Inside a robot's elbow, a tubular drive shaft leaves an oil-filled gear case through a lip seal of 55 mm bore. The shaft is much thinner, so this part gives the lip something to run on. It also holds a bearing in place.

Positions are from the bearing's front face:
- The shaft has a seat of 26.04 mm diameter from 0 to 19 mm, ending at a 30 mm shoulder.
- The bearing's inner ring is 35 mm in the bore, and its face reaches out to 38.8 mm. Only this ring may be touched.
- A fixed retainer with a 43 mm hole stands in front of the bearing. Its screw heads reach 5.2 mm forward and inward to 51 mm diameter.
- The seal lies from 10 to 18 mm. Its lip runs at about 11.6 to 13.2 mm and points toward the bearing. The seal is pushed on last, out of sight, from the shoulder end.

Lip speed is up to 0.6 m/s. 1,000 a year.

The collar fills the 19 mm between bearing and shoulder, so it passes the bearing's thrust to the shaft. At the bearing end it is 39 mm across, with the edge broken to 38 mm. That meets only the inner ring and clears the retainer's hole by 2 mm all round.

The 55 mm land may begin only beyond the retainer's screw heads, which it would otherwise hit. I start it at 8 mm, 2.8 mm clear of them, and run it 2 mm past the lip.

From there the collar leads the lip in: it tapers from 55 mm at 15.5 mm to 51 mm at 19 mm, about 30 degrees, with both corners rounded to 1 mm. A plain edge, broken 0.5 mm, would come down only to 54 mm, and a lip pushed over that can fold or be cut, and then leaks.

A 26 mm bore on the 26.04 mm seat makes a press fit, which needs no key because the collar drives nothing. It is turned from C45 bar and hardened, since a lip wears a groove in soft steel. Bore and land are then ground, and the taper and its corners polished, so that no burr meets the lip.

The model, in CadQuery:

```python
"""Shaft collar."""

import cadquery as cq

LEAD_IN = 0.5
SEALS = {"Drive tube": (55, 80, 8)}
COLLAR_BORE = 26
SHAFT_COLLAR = ((39, 8), (SEALS["Drive tube"][0], 19))  # steps of (diameter, z where it ends)
# The seal's lip is pushed on up this taper of about 30 degrees: (radius, z), polished after grinding
LIP_TAPER = [(SEALS["Drive tube"][0] / 2, 15.5), (SEALS["Drive tube"][0] / 2 - 2, SHAFT_COLLAR[-1][1])]
LIP_CORNER_R = 1

(neck_d, shoulder), (seat_d, long) = SHAFT_COLLAR
neck_r, seat_r, bore_r = neck_d / 2, seat_d / 2, COLLAR_BORE / 2

outer = [
    (neck_r - LEAD_IN, 0),
    (neck_r, LEAD_IN),
    (neck_r, shoulder),
    (seat_r - LEAD_IN, shoulder),
    (seat_r, shoulder + LEAD_IN),
]
inner = [
    (bore_r + LEAD_IN, 0),
    (bore_r, LEAD_IN),
    (bore_r, long - LEAD_IN),
    (bore_r + LEAD_IN, long),
]

# The taper stands in place of the last edge's lead-in
result = (
    cq.Workplane("XZ")
    .polyline(outer + LIP_TAPER + inner[::-1])
    .close()
    .revolve(360, (0, 0, 0), (0, 1, 0))
    .edges("%CIRCLE")
    .filter(lambda e: e.Center().z > LIP_TAPER[0][1] - 0.1 and e.radius() > LIP_TAPER[1][0] - 0.1)
    .fillet(LIP_CORNER_R)
)
```
